- Stiffens the left side of a rover's lift-off aluminium deck, and takes the pull of two latches.
- Datum: mid-length of the body, at the deck's underside; +y is forward.
- Deck sheet: lies on top, 2 mm thick.
- Body below: a soft gasket on the frame meets this part 25 mm down, from y = -492.5 to 492.5 mm, and must be pressed evenly.
- Cross stiffeners: 25 mm wide and deep. They butt on the inner side at y = 0 and ±487.5 mm, and on the outer side at ±260 mm.
- Locating plate for the deck: 3 mm thick, lies level and is welded to the inner side from y = 55 to 155 mm, 19 to 22 mm down.
- Latch catches: on the outer side at y = ±464 mm, 12.5 mm down. Each has two 4 mm rivets 14 mm apart and pulls down with 250 N.
- Leads: up to three of 3 mm cross it at y = -420 mm, sealed. One of them comes from the front end and needs protection along the way.
- Outdoors. One a year.

Extruded 6063-T6 tube, 25 x 25 x 2 mm, does all the jobs at once. Its height fills the space between deck and gasket. Its flat underside presses the gasket along its full length, and at 1,000 mm the tube ends flush with the outer faces of the end stiffeners. Its hollow inside is a ready duct for the lead that comes from the front, whose end stays open.

Aluminium can be welded to the deck sheet and to the cross stiffeners, which steel can't, and it needs no paint. The tube is sawn to length and drilled.

Each catch gets two 4.1 mm holes in the outer wall, 14 mm apart. A latch's 250 N is then 125 N per rivet in a 2 mm wall, about 16 MPa of bearing stress. At y = -420 mm a 12 mm hole goes through both walls. Each takes a sealing grommet for the leads, so water can't follow them into the body.

CAD program (CadQuery, mm):

```python
"""Deck side beam.

x runs forward (the brief's +y), -y is the outer side and z points down. The origin is at mid-length on the tube's axis, 12.5 mm under the deck.
"""

import cadquery as cq

TUBE, BEAM_WALL, TUBE_R = 25, 2, 3  # aluminium deck beams
FRAME_L = 1000
SMALL_RIVET_HOLE = 4.1
GROMMET_Y = -420
GROMMET_HOLE = 12
LATCH_Y = 464
CATCH_PITCH = 14

bore = TUBE - 2 * BEAM_WALL
inside = cq.Workplane("XY").box(FRAME_L, bore, bore).edges("|X").fillet(TUBE_R - BEAM_WALL)
tube = cq.Workplane("XY").box(FRAME_L, TUBE, TUBE).edges("|X").fillet(TUBE_R).cut(inside)

catch_rivets = [(s * LATCH_Y + k * CATCH_PITCH / 2, 0) for s in (-1, 1) for k in (-1, 1)]

result = (
    tube.copyWorkplane(cq.Workplane("XZ", origin=(0, -TUBE / 2, 0)))
    .pushPoints(catch_rivets)
    .hole(SMALL_RIVET_HOLE, 2 * BEAM_WALL)
    .pushPoints([(GROMMET_Y, 0)])
    .hole(GROMMET_HOLE)
)
```
